The battery of a small quadcopter slides into its bay from the tail until a latch snaps up behind it. Something soft at the front end has to keep it pressed on that latch, so that it doesn't rattle and upset the motion sensor.

The datum is the bay's front wall, flat, 20.8 mm wide and 7.8 mm high, with its two lower corners rounded at R0.9. The latched cell's front face, 20 x 7 mm, is 2.0 mm from it. Cells differ by up to 0.5 mm in length either way.

The cell is a lithium pouch: press on its whole face, never on a point. Aim for about 3 N; the latch lets go at around 11 N. The cell is changed hundreds of times and gets warm. One per craft, 100,000 a year.

Three newtons over nearly the whole of a 20 x 7 mm face is only about 25 kPa, so this calls for a soft foam and not a spring, which would also press on a point. I use soft self-adhesive PU foam, cut on a steel-rule die and stuck to the front wall.

It is 3 mm thick in a 2 mm gap, so a cell of nominal length squeezes it by 1 mm, a third. A short cell still squeezes it by 0.5 mm and a long one by 1.5 mm, half its thickness. A 2 mm pad would let the short cell rattle.

At 19 x 6.5 mm it covers most of the cell's face and stays clear of the bay's floor and sides, so the cell can't catch its edge. The corners have R1.5, so that no sharp point peels first. How much the foam sets after months under load has to be tested.

The part in FreeCAD (millimetres):

```python
"""Cell pad."""

import FreeCAD as App
import Part
from FreeCAD import Vector

PAD = (19, 6.5, 3)
FOAM_CORNER = 1.5
size = PAD

pad = Part.makeBox(size[0], size[1], size[2], Vector(-size[0] / 2, -size[1] / 2, 0))
corners = [
    e for e in pad.Edges
    if e.BoundBox.ZLength > size[2] / 2
]
result = pad.makeFillet(FOAM_CORNER, corners)

Part.show(result)
```
